The lids of a ground robot are pulled down by toggle latches, and each latch needs a catch on the lid's upright 2 mm steel wall. The latch's loop ends in a 4 mm round bar whose centre lies 7 mm out from the wall when shut; the loop's two legs leave 9.4 mm between them. The bar comes over from above, drops in and pulls straight down. The flat wall reaches from 17 mm below the bar's centre to 16 mm above it. Allow 600 N for squeezing the lid's seal and holding the load on an overturned robot. It stands outdoors and is painted with the lid. We use 800 a year.

The whole hook can lie in one plane, so I cut it by laser from 6 mm S235 and weld it on edge to the wall. No bending or milling is needed, which counts at 800 a year. Six millimetres leaves 1.7 mm to each leg of the loop.

The seat is a 4.4 mm slot, open at the top with a round floor. The extra 0.4 mm leaves room for paint round the 4 mm bar. Outside the slot a lip rises 1 mm above the bar, so that a slack loop does not slip off. Under the seat there are 7 mm of metal.

At the wall the piece is 16 mm high. Bending at the root is 600 N × 7 mm / 256 mm³ = 16 MPa. The lower outer corner is sloped off.

The part in build123d (millimetres):

```python
"""Keeper. The hook on a lid that a latch's bail drops into; x stands out from the wall."""

from build123d import *

BAIL_OUT = 7


def outline(points, plane=Plane.XY, radius=0):
    with BuildSketch(plane) as sketch:
        area = sum(a[0] * b[1] - a[1] * b[0] for a, b in zip(points, [*points[1:], points[0]]))
        Polygon(*(points if area > 0 else points[::-1]), align=None)
        if radius:
            fillet(sketch.vertices(), radius)
    return sketch.sketch


def post(d, z0, z1, at=(0, 0), mode=Mode.ADD):
    with Locations((*at, (z0 + z1) / 2)):
        Cylinder(d / 2, abs(z1 - z0), mode=mode)


def block(xs, ys, zs, mode=Mode.ADD):
    with Locations(tuple(sum(span) / 2 for span in (xs, ys, zs))):
        Box(*(abs(b - a) for a, b in (xs, ys, zs)), mode=mode)


with BuildPart() as part:
    extrude(outline([(0, -9), (8, -9), (14, -4), (14, 3), (0, 3)]), 3, both=True)
    block((0, BAIL_OUT), (3, 7), (-3, 3))
    post(4.4, -3, 3, (BAIL_OUT, 0.2), Mode.SUBTRACT)
    block((BAIL_OUT - 2.2, BAIL_OUT + 2.2), (0.2, 9), (-3, 3), Mode.SUBTRACT)

result = part.part
```
